Stations z are from the motor's mounting face, positive to the rear.

- Carries a servo motor's rotor and drives the machine; 40,000 a year.
- Driven hub: M10 x 1.25 with its undercut from -58 to -46; taper 1:10 from -46 to -18, large end 16 mm; Woodruff key 5 x 6.5, 16 mm long, at -31.
- Seal lip on 24 mm, near -2.
- Bearings: 25 mm bore at 4 to 19, held both ways, with a 1.2 mm circlip in front; 20 mm bore at 151 to 165.
- Rotor core, fitted from the rear: end discs with bores of 27 (28 to 31) and 25.5 (137 to 140); between them sheets with a 26.04 bore and a 4.9 mm tongue, 1.5 mm deep.
- Encoder coupling: a 4.94 mm slot to be gripped without play, at 166 to 169.
- Loads: 690 N across at -32, 200 N axial, 32 N m, 3,000 rpm. Air gap 0.5 mm.

C45 bar is turned between centres, milled in one set-up and ground at the fits.

Everything behind the front bearing goes on from the rear, so the seats step down from a 32 mm collar: 27.03, 26, 25.53 and 20.01 mm. Each disc is then tight only over its last 3 mm. The collar also stops the front bearing.

Under 690 N the shaft bends about 0.009 mm between its bearings, little against the air gap. Where the 16 mm neck ends, at z = -15, bending gives 690 × 17 × 32 / (π × 16³) = 29 MPa. The key seat is the weak place in torsion. Counting only a round core of 10.2 mm beside it, 32 N m gives 154 MPa, against about 200 MPa at yield.

The core's keyway is 2 mm deep and runs out to the rear above the 20 mm bearing seat, which stays whole. The end is milled to a 5 mm tongue, each flank within 0.01 mm.

The part in build123d (millimetres):

```python
"""Shaft."""

from math import radians, tan
from build123d import *

FRONT_LEN = 28
STACK_LEN = 112  # gauged under pressure to +-0.25, by a sheet more or less
STACK_AT = FRONT_LEN
REAR_AT = STACK_AT + STACK_LEN
FRONT_BEARING, FRONT_BEARING_AT = (25, 52, 15), 4  # 6205, sealed and greased for life
SEAL = (24, 40, 7)
KEEPER_AT = FRONT_BEARING_AT + FRONT_BEARING[2]
SHEET = 0.5
ROTOR_SHEETS = 212
ROTOR_LEN = ROTOR_SHEETS * SHEET
ROTOR_AT = STACK_AT + (STACK_LEN - ROTOR_LEN) / 2
CORE_D = 26
TONGUE_W = 5
KEYWAY_DEPTH = 2
DISC_T = 3
FRONT_DISC_BORE, REAR_DISC_BORE = 27, 25.5  # stepped, so that each disc grips only in the last 3 of its way
DISC_FIT = 0.03
BEARING_FIT = 0.01
PROJECTION = 58
THREAD_D = 10
THREAD_LEN = 12
TAPER_D, TAPER_LEN, TAPER = 16, 28, 1 / 10
TAPER_AT = THREAD_LEN - PROJECTION
UNDERCUT_D, UNDERCUT_W = 8.2, 2.5  # behind the thread
KEY, KEY_AT, KEY_DEPTH, KEY_SEAT = (5, 6.5, 16), -31, 4.5, 4.97  # DIN 6888 in a P9 seat
TRACK_AT, COLLAR_D = -13, 32  # where the seal's track begins; shoulder for the front bearing
GROOVE_D = 23.9
GROOVE_W = 1.3
REAR_BEARING, REAR_BEARING_AT = (20, 47, 14), REAR_AT + 11  # 6204, sealed and greased for life
DOG_AT = REAR_AT + 26
DOG_D = 14
DOG_W = 5
DOG_H = 3
CENTRE_D = 3.2  # 60 degree centres
UP = (Align.CENTER, Align.CENTER, Align.MIN)


def slope(angle):
    return tan(radians(angle))


def top_plane(y, z):
    """Faces up, y above the axis and z along it."""
    return Plane((0, y, z), x_dir=(1, 0, 0), z_dir=(0, 1, 0))


def half_section(points):
    """A turned outline from (radius, z) points."""
    with BuildSketch(Plane.XZ) as section:
        Polygon(*points, align=None)
    return section.sketch


JOURNAL_AT, CORE_AT, SHAFT_END = FRONT_BEARING_AT - 3, ROTOR_AT - DISC_T, DOG_AT + DOG_H
FRONT_JOURNAL, REAR_JOURNAL = FRONT_BEARING[0] + BEARING_FIT, REAR_BEARING[0] + BEARING_FIT
FRONT_SEAT, REAR_SEAT, NECK_D, ROTOR_END = FRONT_DISC_BORE + DISC_FIT, REAR_DISC_BORE + DISC_FIT, REAR_DISC_BORE - 0.1, ROTOR_AT + ROTOR_LEN
CORE_STEPS = [(NECK_D / 2, ROTOR_END + DISC_T + 1), (REAR_SEAT / 2, ROTOR_END + DISC_T), (REAR_SEAT / 2, ROTOR_END), (CORE_D / 2, ROTOR_END - 0.5),
              (CORE_D / 2, ROTOR_AT), (FRONT_SEAT / 2, ROTOR_AT - 0.5), (FRONT_SEAT / 2, CORE_AT)]
SMALL_END = TAPER_D - TAPER_LEN * TAPER
KEY_OFFSET = (SMALL_END + (KEY_AT - TAPER_AT) * TAPER) / 2 - KEY_DEPTH + KEY[2] / 2  # centre of the key's circle
KEYWAY_FROM = ROTOR_AT - TONGUE_W / 2
SHAFT_FRONT = [(THREAD_D / 2 - 1, -PROJECTION), (THREAD_D / 2, 1 - PROJECTION), (THREAD_D / 2, TAPER_AT), (SMALL_END / 2, TAPER_AT),
               (TAPER_D / 2, TAPER_AT + TAPER_LEN),
               (TAPER_D / 2, TRACK_AT - 2), (TAPER_D / 2 + 2, TRACK_AT), (SEAL[0] / 2 - 1, TRACK_AT), (SEAL[0] / 2, TRACK_AT + 2),
               (SEAL[0] / 2, JOURNAL_AT - 0.6), (FRONT_JOURNAL / 2, JOURNAL_AT + 0.2),
               (FRONT_JOURNAL / 2, KEEPER_AT), (COLLAR_D / 2 - 0.5, KEEPER_AT), (COLLAR_D / 2, KEEPER_AT + 0.5), (COLLAR_D / 2, CORE_AT)]
SHAFT_REAR = [(DOG_D / 2 - 0.5, SHAFT_END), (DOG_D / 2, SHAFT_END - 0.5), (DOG_D / 2, DOG_AT), (REAR_JOURNAL / 2 - 0.5, DOG_AT),
              (REAR_JOURNAL / 2, DOG_AT - 1), (REAR_JOURNAL / 2, REAR_BEARING_AT),
              (NECK_D / 2 - 0.3, REAR_BEARING_AT), (NECK_D / 2, REAR_BEARING_AT - 0.6), *CORE_STEPS, (COLLAR_D / 2, CORE_AT)]
CENTRE_DEPTH = CENTRE_D / 2 / slope(30)

with BuildPart() as shaft:
    revolve(half_section([(0, CENTRE_DEPTH - PROJECTION), (CENTRE_D / 2, -PROJECTION), *SHAFT_FRONT, *SHAFT_REAR[-2::-1],
                          (CENTRE_D / 2, SHAFT_END), (0, SHAFT_END - CENTRE_DEPTH)]), Axis.Z)
    for d, width, end in ((UNDERCUT_D, UNDERCUT_W, TAPER_AT), (GROOVE_D, GROOVE_W, FRONT_BEARING_AT)):
        revolve(half_section([(d / 2, end - width), (COLLAR_D, end - width), (COLLAR_D, end), (d / 2, end)]), Axis.Z, mode=Mode.SUBTRACT)
    with BuildSketch(top_plane(CORE_D / 2 - KEYWAY_DEPTH, (KEYWAY_FROM + SHAFT_END) / 2)):
        SlotOverall(SHAFT_END - KEYWAY_FROM, TONGUE_W, rotation=90)
    extrude(amount=KEYWAY_DEPTH + 1, mode=Mode.SUBTRACT)
    with Locations((-KEY_OFFSET, 0, KEY_AT)):
        Cylinder(KEY[2] / 2, KEY_SEAT, rotation=(90, 0, 0), mode=Mode.SUBTRACT)
    with Locations(*[(0, side * (DOG_D + DOG_W) / 2, DOG_AT) for side in (1, -1)]):
        Box(2 * DOG_D, DOG_D, DOG_H, align=UP, mode=Mode.SUBTRACT)

result = shaft.part
```
